A sliding shelf in a vacuum chamber must halt after 230 mm of travel, yet come right out for cleaning. Design the stop for one side; there are two per machine, 300 a year, and one drawing should serve both.

Datum: the chamber's centre line, the rail's front end and the rail's underside, in mm. The rail covers x 105 to 132 and has two M3 threads in its underside, at x 115 and 123, 39 behind its front end. A ceramic spacer 20 in diameter stands under it at x 120, 15 behind that end. The shelf carries an M4 thumb screw at x 86, whose tip reaches 2.7 below the rail's underside. At full travel the front of that tip is 49 behind the rail's front end. Backed off five turns, the tip rises 3.5 and must pass.

Allow 100 N on one stop when someone jerks the shelf. Oxygen plasma and heat rule out paint and plastics. A live shelf lies 70 below the rail, and a live strip runs upright outside the left rail, its inner face 136 from the centre line, from 59 to 89 behind the rail's front end; keep at least 12 from both.

The tip passes beside the rail, not under it, so the stop has to reach inward from the rail's underside. A flat tab does this: 48 x 20 x 3 mm, from x 80 to 128, which carries it 6 past the screw's axis. It is laser cut from 5052, with 2 mm corners and no bends.

The two rail threads lie on its middle line, so its rear edge falls 49 behind the rail's front end, exactly where the tip must halt. Being 3 thick, it meets the whole 2.7 of the tip. When the screw is backed off, the tip clears the upper face by 0.8.

The jerk bends the tab in its own plane, where it is 20 deep. At the first screw hole the moment is 100 x 29 = 2,900 N mm, which gives about 15 MPa. The flat shape can be turned over for the other side. On the left its rounded outer corner stays 13.6 from the live strip, and on both sides its front edge clears the spacer by 4.

The model, in build123d:

```python
"""Out stop. x = 0 is the chamber's centre line, y = 0 the line of the two screws, 39 behind the rail's front end, and z = 0 the tab's lower face, 3 below the rail's underside."""

from build123d import *

X, Y, Z = Vector(1, 0, 0), Vector(0, 1, 0), Vector(0, 0, 1)
ADD, CUT = Mode.ADD, Mode.SUBTRACT
STANDING = (Align.CENTER, Align.CENTER, Align.MIN)
CLEARANCE = {3: 3.4, 4: 4.5, 5: 5.5, 6: 6.6}
SHELF_T = 3
OUT_STOP_XS, OUT_STOP_W, OUT_STOP_SCREW_XS = (80, 128), 20, (115, 123)


def at(point, way=Z, across=None):
    """A place whose z lies along way, and whose x along across."""
    return Location(Plane(origin=point, x_dir=across or (Y if abs(way.X) > 0.9 else X), z_dir=way))


def rods(d, places, way, length, mode=ADD):
    with Locations(*(at(p, way) for p in places)):
        Cylinder(d / 2, length, align=STANDING, mode=mode)


def holes(d, places, way, depth):
    rods(d, places, way, depth, CUT)


def pads(w, h, r, places, way, length, mode=ADD):
    """Round-cornered prisms, w along x (along y where way is x)."""
    with BuildSketch(*(Plane(at(p, way)) for p in places)) as outline:
        if 2 * r >= min(w, h):
            SlotOverall(max(w, h), min(w, h), rotation=90 * (h > w))
        else:
            RectangleRounded(w, h, r)
    extrude(outline.sketch, length, dir=way, mode=mode)


with BuildPart() as stop:
    pads(OUT_STOP_XS[1] - OUT_STOP_XS[0], OUT_STOP_W, 2, [(sum(OUT_STOP_XS) / 2, 0, 0)], Z, SHELF_T)
    holes(CLEARANCE[3], [(x, 0, 0) for x in OUT_STOP_SCREW_XS], Z, SHELF_T)

result = stop.part
```
